- Carries the right rear wheel of a medical trolley that is tipped back and towed.
- Datum: the wheel's centre. Sizes in mm; "in" means toward the trolley's centre plane.
- Wheel: 60 diameter, tread 22, hub 24.6, on a shoulder screw 8 × 25 with an M6 end and nut. The bracket stands on the outer side.
- Trolley's back wall: a thin sheet 74 ahead of the axle, with M5 nuts 10 in, at heights −4, 14 and 48.
- Floor plate: top face 20 below the axle, with an M5 thread 49 ahead and 1 in. The plate ends 36 ahead of the axle.
- Load: 150 N up on the wheel when towed, with jolts over door sills.
- Wet floors and cleaning fluid.
- 100 right-hand pieces a year.

The back wall is thin, so the upward load should end in the floor plate. The bracket has a flange on each: a back flange 72 mm tall for three M5 screws, and a foot 24 mm long with one M5 down into the plate.

Between them stands a single side plate with its inner face 12.5 mm from the wheel's middle, exactly where the 25 mm shoulder ends. The hub keeps 0.4 mm of end play.

The wheel pulls 14 mm to one side of the plate's middle, twisting it: 150 × 14/(24 × 3²/3) = 29 MPa in 3 mm stainless. The foot works harder. The wheel lifts 74 mm behind the back wall and the foot's screw holds 25 mm behind it, so the screw takes 150 × 74/25 = 444 N, 15 mm from the plate's middle. Screw head and fold share the bending: 444 × 15/2/(24 × 3²/6) = 93 MPa. Stainless 304 yields at about 210 MPa, so a jolt may double the load but not treble it. Bare stainless suits wet floors.

Laser cutting and two folds make it. The plate tapers to a nose of 12 mm radius round the 6.2 mm axle hole, which keeps it clear of the floor when the trolley is tipped.

The model, in CadQuery:

```python
"""Right wheel bracket."""

import math
import cadquery as cq

CLEAR = {3: 3.4, 4: 4.5, 5: 5.5, 8: 8.5}  # clearance holes

PAD_H = 5
BASE_T = 5
WHEEL_Y = 166
SHELL_BACK = 92
WHEEL_D = 60
AXLE_SHOULDER = 25
CARRIER_T, CARRIER_TOE, CARRIER_SCREW_X, CARRIER_Z, CARRIER_HOLES = 3, -19, -10, (-14, 58), (-4, 14, 48)  # from the wheel's middle
CARRIER_NOSE_R, CARRIER_KNEE, CARRIER_ROOT = 12, (-32, 16), 16
AXLE_Z = WHEEL_D / 2 - PAD_H - BASE_T
CARRIER_FOOT_Y, CARRIER_FOOT_TOE, CARRIER_FOOT_SEAT = (-62, -38), -10, (-1, -49, CARRIER_T - AXLE_Z)  # its foot is screwed to the floor plate, which takes the wheel's load
CARRIER_BACK = SHELL_BACK - WHEEL_Y


def folded(plane, side, end, base, toe, t):
    """Section of a sheet that is folded once, from its end down the outer side and along the base to the toe; the inside radius is one thickness."""
    return (
        plane.moveTo(side, end)
        .lineTo(side, base + 2 * t)
        .tangentArcPoint((side - 2 * t, base), relative=False)
        .lineTo(toe, base)
        .lineTo(toe, base + t)
        .lineTo(side - 2 * t, base + t)
        .tangentArcPoint((side - t, base + 2 * t), relative=False)
        .lineTo(side - t, end)
        .close()
    )


t, (low, high) = CARRIER_T, CARRIER_Z
x, root = (AXLE_SHOULDER + t) / 2, CARRIER_BACK + CARRIER_ROOT

back = folded(cq.Workplane("XY", origin=(0, 0, low)), x + t / 2, root, CARRIER_BACK, CARRIER_TOE, t).extrude(high - low)

tip = math.radians(85)
arm = (
    cq.Workplane("YZ", origin=(x, 0, 0))
    .moveTo(0, -CARRIER_NOSE_R)
    .threePointArc((CARRIER_NOSE_R, 0), (CARRIER_NOSE_R * math.cos(tip), CARRIER_NOSE_R * math.sin(tip)))
    .lineTo(*CARRIER_KNEE)
    .lineTo(root, high)
    .lineTo(root, low)
    .lineTo(CARRIER_FOOT_Y[1], low)
    .close()
    .moveTo(0, 0)
    .circle(3.1)
    .extrude(t / 2, both=True)
)

foot = folded(
    cq.Workplane("XZ", origin=(0, CARRIER_FOOT_Y[1], 0)), x + t / 2, low + t, -AXLE_Z, CARRIER_FOOT_TOE, t
).extrude(CARRIER_FOOT_Y[1] - CARRIER_FOOT_Y[0])

foot_hole = cq.Workplane("XY", origin=CARRIER_FOOT_SEAT).circle(CLEAR[5] / 2).extrude(-t)
back_holes = (
    cq.Workplane("XZ", origin=(0, CARRIER_BACK + t, 0))
    .pushPoints([(CARRIER_SCREW_X, z) for z in CARRIER_HOLES])
    .circle(CLEAR[5] / 2)
    .extrude(t)
)

result = back.union(arm).union(foot).cut(foot_hole).cut(back_holes)
```
